- Holds the upright shaft that drives a toothed belt along a gantry beam.
- Datum: the beam's top face, with z up. The beam's wall is 8 mm thick and has a 40 mm hole; below it is a hollow with at least 60 mm of depth, but cables run through it from 41 mm below the top face downward.
- Two M4 threads in the beam lie on a 50 mm circle, opposite each other.
- The shaft runs in two bearings, 15 x 35 x 15.9 mm above and 15 x 32 x 9 mm below, with 10 mm between them.
- The shaft's lowest pulley starts at z = 4 and its teeth at z = 5, so nothing fixed may stand higher than z = 4.
- Radial load, at peak: 675 N at z = 26 from the belt along the beam, and 250 N at z = 12 from the motor's belt, which pulls nearly the same way.
- 150 a year.

Both belts pull above the bearings, so the upper one should sit as high as the pulley allows. I put its top face at z = 4. The bearing centres are then 22.4 mm apart and the loads 30 and 16 mm above the upper one. Before the belts' set tension is added, that bearing takes (675 x 52.4 + 250 x 38.4)/22.4 = 2010 N and the lower one 1080 N, which is why the larger bearing goes on top.

The body is turned from 6061, 39.8 mm in diameter, and hangs 30.9 mm into the beam. The upper seat leaves a 2.4 mm wall below the flange. A 28 mm bore between the seats forms a shoulder for each outer ring.

A flange 62 mm wide and 4 mm thick rests on the beam. Its two M4 screws are countersunk, because raised heads would foul the pulley. The seats are bored slightly under size, to keep the rings tight when the aluminium warms. Both are 0.015 mm under, which holds a full-size ring to about 37 K of warming in the upper seat and 40 K in the lower one. At only 0.008 mm under, the lower one would let go at about 22 K, so it is bored to 31.985 mm.

CAD program (CadQuery, mm):

```python
"""Countershaft housing."""

import cadquery as cq

CLEAR = {3: 3.4, 4: 4.5, 5: 5.5, 6: 6.6, 8: 9, 10: 11, 12: 14}
LEAD_IN = 0.5
BEARINGS = {"6002": (15, 20.4, 32, 9), "6804": (20, 23.8, 32, 7), "698": (8, 11.5, 19, 6), "625": (5, 8.5, 16, 5), "3202": (15, 21, 35, 15.9),
            "6808": (40, 44.4, 52, 7), "7000": (10, 15.1, 26, 8)}  # bore, over the inner ring, outside, width
SEATS = {number: round(sizes[2] - 0.015, 3) for number, sizes in BEARINGS.items()}  # bored N7 in aluminium, still tight when warm
SEAT_R = SEATS["6002"] / 2
TOP_SEAT_R = SEATS["3202"] / 2
Y_HOUSING_TOP = 4
SPACER_L = 10
SPACER_TOP = Y_HOUSING_TOP - BEARINGS["3202"][3]  # the countershaft runs in a 3202 under its pulleys and a 6002 at its foot
SPACER_Z = SPACER_TOP - SPACER_L
Y_BEARING_Z = SPACER_Z - BEARINGS["6002"][3]

# A turned profile with its square outer corners chamfered.
Y_HOUSING = [
    (SEAT_R, Y_BEARING_Z + LEAD_IN), (SEAT_R + LEAD_IN, Y_BEARING_Z),
    (19.9 - LEAD_IN, Y_BEARING_Z), (19.9, Y_BEARING_Z + LEAD_IN),
    (19.9, 0),
    (31 - LEAD_IN, 0), (31, LEAD_IN),
    (31, Y_HOUSING_TOP - LEAD_IN), (31 - LEAD_IN, Y_HOUSING_TOP),
    (TOP_SEAT_R + LEAD_IN, Y_HOUSING_TOP), (TOP_SEAT_R, Y_HOUSING_TOP - LEAD_IN),
    (TOP_SEAT_R, SPACER_TOP),
    (15.5, SPACER_TOP), (14, SPACER_TOP - 1.5),
    (14, SPACER_Z + LEAD_IN), (14 + LEAD_IN, SPACER_Z),
    (SEAT_R, SPACER_Z),
]

housing = (
    cq.Workplane("XZ")
    .polyline(Y_HOUSING)
    .close()
    .revolve(360, (0, 0), (0, 1))
)

housing = (
    housing.faces(">Z")
    .workplane(origin=(0, 0, Y_HOUSING_TOP))
    .polarArray(50 / 2, 90, 360, 2)
    .cskHole(CLEAR[4], 2.24 * 4, 90)  # ISO 10642
)

result = housing
```
